- Function: takes charging current from a dock's pad when a robot drives against it.
- Datum: centre of the fixing boss's top face, 7 mm across, for a 2.9 mm screw; forward is toward the dock.
- The robot's front wall is 3 mm thick, its outer face 32.6 mm forward.
- Window in that wall: 8.6 mm wide, from 6.5 to 20 mm below the datum.
- The dock's pad is flat and upright, and touches about 14 mm below the datum.
- Behind the screw, a receptacle for a 4.8 × 0.5 mm blade is pushed on from above, before the contact is screwed down.
- Current: 0.8 A at 14 V.
- The robot pushes with 4.4 N in all, on two such contacts. A knock may press one flush with the wall.
- Nothing may snag on carpet or fingers.
- 4,000 a year, indoors.

One strip of phosphor bronze, 0.5 mm thick and 8 mm wide, is spring, conductor and plug at once. It is laser-cut, formed and nickel-plated.

From the screw the strip runs forward, turns down behind the wall and bows out through the window by 2 mm. Its free end turns back inside, so there is no end to catch. The strip's two cut sides do stand out with the bow, and are drawn sharp: they must be tumbled to a radius of at least 0.1 mm before plating.

The pad pushes 14.8 mm below an arm about 24 mm long. The spring then gives about 0.7 mm per newton, so pressing it flush takes 2.8 N. The robot's 4.4 N, shared by two contacts, bends each by about 1.5 mm. The stress is 2.8 × 14.8 / 0.33 mm³ = 125 MPa, far below the limit of spring-hard bronze.

Behind the screw the strip narrows to 4.8 mm and turns up as the blade. A 1.4 mm hole, 3.8 mm from the tip, takes the receptacle's detent. The receptacle goes on first, with the blade gripped below it. Pushed on with some 40 N once the contact is screwed down, it would load the strip at the boss's edge, 8.7 mm away, to 40 × 8.7 / 0.33 mm³ = 1,050 MPa and bend it for good.

CAD program (build123d, mm):

```python
"""Charge contact. A leaf with both ends inside the body. Its bow stands 2 mm out of the front wall; the dock presses it in by about 1.5 mm, a knock flush with 3 N.

The origin is at the screw, in the strip's top face, 0.5 mm above the boss's top face; forward is -Y.
"""

from build123d import *

CLEAR_D = 3.3
CONTACT_W = 8
CONTACT_T = 0.5
CONTACT_R = 1.5
BLADE_W = 4.8
DETENT_D, DETENT_AT = 1.4, 3.8  # hole of a DIN 46244 blade, from its tip
CONTACT_PATH = [(12, 14), (12, 0), (-28, 0), (-28, -7), (-35.5, -15), (-30.5, -19)]  # y, z of its outer face, from the screw


def outline(corners, inset=0.0, plane=Plane.XY):
    """A counter-clockwise polygon of (u, v, corner radius), drawn smaller by inset."""
    moved = []
    for before, here, after in zip(corners[-1:] + corners[:-1], corners, corners[1:] + corners[:1]):
        a, b = (Vector(*here[:2]) - Vector(*before[:2])).normalized(), (Vector(*after[:2]) - Vector(*here[:2])).normalized()
        inward = Vector(-a.Y - b.Y, a.X + b.X) / (1 + a.dot(b))
        convex = 1 if a.cross(b).Z > 0 else -1
        moved.append((Vector(*here[:2]) + inward * inset, max(here[2] - convex * inset, 0.3) if here[2] else 0))
    with BuildSketch(plane) as sketch:
        Polygon(*[at for at, _ in moved], align=None)
        for at, radius in moved:
            if radius:
                fillet(sketch.vertices().sort_by_distance(at)[0], radius)
    return sketch.sketch


def strip(path, thickness, radius, plane):
    """Section of a bent strip: path is one face, the metal lies to the left of it, radius is inside each bend."""
    ways = [(Vector(*b) - Vector(*a)).normalized() for a, b in zip(path, path[1:])]
    near, far = [], []
    for k, at in enumerate(path):
        a, b = ways[max(k - 1, 0)], ways[min(k, len(ways) - 1)]
        across = Vector(*at) + Vector(-a.Y - b.Y, a.X + b.X) / (1 + a.dot(b)) * thickness
        bent, left = 0 < k < len(ways), a.cross(b).Z > 0
        near.append((*at, bent * (radius + thickness * left)))
        far.append((across.X, across.Y, bent * (radius + thickness * (not left))))
    return outline(near + far[::-1], plane=plane)


BLADE_FROM = CONTACT_PATH[0][0] - 4

with BuildPart() as contact:
    extrude(strip(CONTACT_PATH, CONTACT_T, CONTACT_R, Plane.YZ), CONTACT_W / 2, both=True)
    with Locations(*[(side * (BLADE_W / 2 + 5), BLADE_FROM + 10, 0) for side in (1, -1)]):
        Box(10, 20, 40, mode=Mode.SUBTRACT)
    Cylinder(CLEAR_D / 2, 4, mode=Mode.SUBTRACT)
    with Locations((0, CONTACT_PATH[0][0], CONTACT_PATH[0][1] - DETENT_AT)):
        Cylinder(DETENT_D / 2, 4, rotation=(90, 0, 0), mode=Mode.SUBTRACT)

result = contact.part
```
